Two gearboxes on a fighting robot dip their gears through windows in the base plate, and each window needs a cover below that keeps grease in and debris out; two are made a year. Take the plate's underside below the axle, midway across the gearbox, as datum: the window runs from x = -124 to 56 mm, 21 mm to the inner side and 17 mm to the outer, and a frame tube already closes it up to x = -102.5. A 138 mm gear, from 4 mm on the inner side to 14 mm on the outer, reaches 9 mm below the plate at x = 0; a 123 mm gear, 6 to 20 mm off centre on the inner side, reaches 1.5 mm below at x = -81, and the second gearbox is handed the other way. M4 threads are at (-80, ±29) and (64, 0), 13 mm screw heads at (-45, ±28.5) and (50, ±28.5), and the floor is 40 mm down.

Two covers cannot pay for a mould, and a folded one would leak grease at its corners. I print a closed tray in PA12 with 2 mm walls.

It is 14 mm deep outside and 12 mm inside, which leaves 3 mm under the large gear and 26 mm to the floor.

The plan has two widths. At the smaller gear it is 46 mm wide, which gives that gear's outer face 1 mm. From x = -58 on it narrows to 43 mm, to pass between the screw heads with 0.5 mm on each side. One end stops 0.5 mm short of the frame tube, which covers the rest of the window. That leaves a slot 0.5 mm wide across the window's 38 mm, and from x = -58 on the inner wall laps the plate by only 0.5 mm. Fitted dry, the tray would let grease out there, so I bed it in oil-resistant silicone: a 1 mm bead along the outer edge of its rim and a 3 mm bead in the slot against the tube. A thicker bead on the rim would squeeze into the smaller gear, 1 mm from the wall. Plate, tube and tray are wiped free of grease first, the silicone cures for a day before the gears run, and it is laid afresh whenever the tray has been off.

Three 3 mm thick ears with 4.5 mm holes take the screws. The tray is symmetrical about its long axis, so the same piece fits both gearboxes.

CAD program (OpenSCAD, mm):

```openscad
// Gear pan. Closes the gears' window in the base plate, up to the frame tube, and, sealed with silicone, keeps their grease; it hangs under z = 0.

$fn = 96;
eps = 0.01;

CASE_WALL = 2;
PAN_XS = [-102, -58, 58];
PAN_WS = [46, 43];  // it narrows between the 13 mm screw heads
PAN_H = 14;
PAN_SCREWS = [[-80, -29], [-80, 29], [64, 0]];
PAN_R = 4;
EAR_T = 3;
EAR_W = 16;
EAR_R = 2;
SCREW_R = 2.25;

// A rectangle from x0 to x1 with its two corners at x1 rounded.
module round_end(x0, x1, w) {
    dir = sign(x1 - x0);
    hull() {
        translate([min(x0, x0 + dir), -w / 2])
            square([1, w]);
        for (side = [-1, 1])
            translate([x1 - dir * PAN_R, side * (w / 2 - PAN_R)])
                circle(PAN_R);
    }
}

module plan() {
    round_end(PAN_XS[1], PAN_XS[0], PAN_WS[0]);
    round_end(PAN_XS[1] - 1, PAN_XS[2], PAN_WS[1]);
}

difference() {
    union() {
        translate([0, 0, -PAN_H])
            linear_extrude(PAN_H)
                plan();
        // screw ears
        translate([0, 0, -EAR_T])
            linear_extrude(EAR_T)
                for (p = PAN_SCREWS)
                    translate(p)
                        offset(r = EAR_R)
                            square(EAR_W - 2 * EAR_R, center = true);
    }
    // grease space
    translate([0, 0, CASE_WALL - PAN_H])
        linear_extrude(PAN_H - CASE_WALL + eps)
            offset(delta = -CASE_WALL)
                plan();
    // screw holes
    for (p = PAN_SCREWS)
        translate([p[0], p[1], -EAR_T - eps])
            cylinder(r = SCREW_R, h = EAR_T + 2 * eps);
}
```
